- Holds 96 sample tubes and takes them through 4 to 99 °C.
- Datum: centre of the underside.
- Tubes: 8 x 12 at 9 mm pitch, 17° cone, 5.6 mm at the mouth, seated 10 mm deep.
- Below: six Peltier modules, 35 x 35 mm, centred at x = -36, 0, 36 and y = ±18. Each has a 4.5 mm centre hole over an M2.5 thread in the heat sink, and needs 900 N of clamping.
- Heating at 3 °C/s from 353 W of module power plus the heat they pump; 30 °C between first and last columns, held by three zones.
- Surrounding cover: bore 108.4 x 72.4 mm, narrowing to 107 x 71 from z = 5 to 8. An O-ring of 1.5 mm cord seals the bore and must rest at z = 3.
- Sensors: three probes, 1.5 x 9.4 mm, from the front at x = -36, 0, 36; a thermal fuse 9 mm wide at the middle of the rear.
- Spills, soap and swabs.
- 2,000 a year.

Heat capacity decides the shape. A solid 12 mm block with these wells would store about 183 J/K and need 550 W for 3 °C/s. I keep a 5 mm floor and give each well its own 6.8 mm chimney. That leaves 49 cm³, or 118 J/K, which needs 354 W.

The floor still spreads heat under each zone, yet a 30 °C gradient drives only 0.167 W/mm K x 350 mm² x 30/99 K/mm = 18 W along it.

Aluminium 6061 conducts well and mills cleanly. The chimneys stand 2.2 mm apart, so a 2 mm cutter passes between them, and their walls are 0.6 mm at the mouth.

Six 2.8 mm screw holes lie midway between four wells each, over the module centres, so every module is pressed at its middle: 900 N on about 1,210 mm² is 0.74 MPa. The holes lie inside the O-ring, where spills collect on the floor, so each screw gets sealant under its head; without it a spill would run down to the modules.

A rim 0.7 mm wide and 3 mm high carries the O-ring. It is cut away at the rear to seat the fuse. Three 1.6 mm bores, 10 mm deep, take the probes, one per zone.

The model, in CadQuery:

```python
"""Block."""

import math
import cadquery as cq

BLOCK_Z = 165
PITCH, COLUMNS, ROWS = 9, 12, 8
FIELD, FIELD_R, BLOCK_H, BLOCK_FLOOR, CHIMNEY = (106, 70), 3.5, 12, 5, 6.8
BLOCK_RIM = 0.7
RIM_H = 3
WELL_MOUTH, WELL_DEPTH, WELL_ANGLE = 5.6, 10, 17
ZONES = (-36, 0, 36)
MODULES = [(x, y) for x in ZONES for y in (-18, 18)]
PROBE, PROBE_DEPTH, PROBE_Z = 1.6, 10, BLOCK_Z + RIM_H / 2
FUSE_SPAN = 7


def tan(degrees):
    return math.tan(math.radians(degrees))


def grown(size, margin):
    return size[0] + 2 * margin, size[1] + 2 * margin


BLOCK = grown(FIELD, BLOCK_RIM)


def rounded_plate(size, radius, height):
    return cq.Workplane("XY").rect(*size).extrude(height).edges("|Z").fillet(radius)


def block_rim():
    # seat of the thermal fuse
    seat = rounded_plate((FUSE_SPAN + 15, 12), 5.5, RIM_H).translate((0, FIELD[1] / 2 + 6, 0))
    return rounded_plate(BLOCK, FIELD_R + BLOCK_RIM, RIM_H).cut(seat)


tip = WELL_MOUTH - 2 * WELL_DEPTH * tan(WELL_ANGLE / 2)
well = cq.Solid.makeCone(
    tip / 2, WELL_MOUTH / 2, WELL_DEPTH, pnt=cq.Vector(0, 0, BLOCK_H - WELL_DEPTH)
)
wells = (
    cq.Workplane("XY")
    .rarray(PITCH, PITCH, COLUMNS, ROWS)
    .eachpoint(lambda loc: well.moved(loc))
)
probes = (
    cq.Workplane("XZ", origin=(0, -BLOCK[1] / 2, PROBE_Z - BLOCK_Z))
    .pushPoints([(x, 0) for x in ZONES])
    .circle(PROBE / 2)
    .extrude(-PROBE_DEPTH)
)

result = (
    block_rim()
    .union(rounded_plate(FIELD, FIELD_R, BLOCK_FLOOR))
    .rarray(PITCH, PITCH, COLUMNS, ROWS)
    .circle(CHIMNEY / 2)
    .extrude(BLOCK_H)
    .cut(wells)
    .pushPoints(MODULES)
    .circle(1.4)
    .cutThruAll()
    .cut(probes)
)
```
